- Cross wall in a treadmill's belt frame, behind the drive motor. It ties two side plates together and closes the rear of the timing belt's guard.
- Datum: y from the machine's middle, z from the floor.
- Side plates: inner faces at y = 21 and y = 555, top edges at z = 475; the outer one is 8 mm thick.
- Deck on top of them: 20 mm thick, edge at y = 520.
- Guard: floor at z = 284 from y = 511 to 573, side wall at y = 573. An M4 screw comes up through its floor at y = 542.
- The motor's plug, 28 mm across, points through the wall at y = 330, z = 395.
- The walking belt passes below: for y under 508, stay above z = 290.
- Load: 3,000 N of shear between the side plates. 50 a year.

One laser-cut plate can do both jobs, so the wall is 10 mm S235, welded between the side plates from z = 310 up to their top edges. That keeps 20 mm and more from the belt's limit.

Two tabs and a tongue close the guard's rear. The lower one, y = 511 to 555, drops to the guard's floor at z = 284. The upper one stands on the outer plate beside the deck, 2 mm from its edge and 2 mm short of the guard's wall. The 10 mm thickness also gives the M4 screw a thread in the lower tab's edge, 12 mm deep.

With the tabs alone, a slot 10 mm wide would stay open outside the outer plate, from y = 563 to the guard's wall at y = 573, and from the guard's floor up to the upper tab. The tongue hangs there from the upper tab, 7 mm wide and 189 mm long. It leaves 1 mm to the outer plate, and 2 mm to the guard's wall and floor. The outer plate therefore can't go on from the side: before welding, it is slid up from below, between the wall and the tongue. A tack weld near the tongue's foot then ties it to the outer plate, so that it can't rattle.

A window from y = 270 to 450 passes the motor's plug and cable; a second one lightens the plate. Both leave 35 mm strips above and below. With 1,500 N in each strip and 90 mm to the window's middle, the bending is 135,000 / 2,042 = 66 MPa. The corners have 25 mm radii.

CAD program (FreeCAD, mm):

```python
"""Front bulkhead, drawn flat: x is the brief's y, y is the brief's z, and z runs through the thickness from its middle."""

import FreeCAD as App
import Part
from FreeCAD import Vector

BELT_Y, BELT_TOP, BELT_T = (5, 505), 500, 3
DRUM_D = 204
DRUM_Z = BELT_TOP - BELT_T - DRUM_D / 2
DECK_Y = (2, 520)
DECK_T = 20
SLIDE_SHEET_T = 2
FRAME_Y = (21, 555)
FRAME_T = 8
FRAME_TOP = BELT_TOP - BELT_T - SLIDE_SHEET_T - DECK_T
BULKHEAD_Z = 310
PLATE_T = 10
ARM_T = {-1: 12, 1: PLATE_T}
AXLE_Y = (FRAME_Y[0] - FRAME_T - ARM_T[-1], FRAME_Y[1] + FRAME_T + ARM_T[1])
RIM_Y = (BELT_Y[1] + 6, AXLE_Y[1])
RIM_R = 111
HEAD_THREAD = 36
THREAD_PITCH = {3: 0.5, 4: 0.7, 5: 0.8, 6: 1, 8: 1.25, 10: 1.5, 12: 1.75, HEAD_THREAD: 1.5}
Y = Vector(0, 1, 0)


def window(x0, y0, x1, y1, radius=0):
    """A block through the thickness of the plate, with its upright edges rounded."""
    block = Part.makeBox(x1 - x0, y1 - y0, PLATE_T, Vector(x0, y0, -PLATE_T / 2))
    if radius:
        upright = [e for e in block.Edges if e.BoundBox.ZLength > PLATE_T / 2]
        block = block.makeFillet(radius, upright)
    return block


def tapped(shape, size, depth, point, direction):
    """Blind thread that goes in from a point along a direction, drilled three pitches deeper."""
    pitch = THREAD_PITCH[size]
    thread = Part.makeCylinder(size / 2, depth, point, direction)
    drill = Part.makeCylinder(round(size - pitch, 1) / 2, depth + 3 * pitch, point, direction)
    return shape.cut(thread).cut(drill)


bulkhead = window(FRAME_Y[0], BULKHEAD_Z, FRAME_Y[1], FRAME_TOP)
bulkhead = bulkhead.multiFuse([
    window(RIM_Y[0], DRUM_Z - RIM_R, FRAME_Y[1], BULKHEAD_Z),  # two tabs for the drive guard
    window(DECK_Y[1] + 2, FRAME_TOP, RIM_Y[1] - 2, FRAME_TOP + DECK_T),
    # A tongue closes the guard outside the outer plate, which slides in from below with 1 to spare
    window(FRAME_Y[1] + FRAME_T + 1, DRUM_Z - RIM_R + 2, RIM_Y[1] - 2, FRAME_TOP),
]).removeSplitter()
bulkhead = bulkhead.cut(window(60, 345, 230, 440, 25))
bulkhead = bulkhead.cut(window(270, 345, 450, 440, 25))
bulkhead = tapped(bulkhead, 4, 12, Vector(sum(RIM_Y) / 2, DRUM_Z - RIM_R, 0), Y)

result = bulkhead
Part.show(result)
```
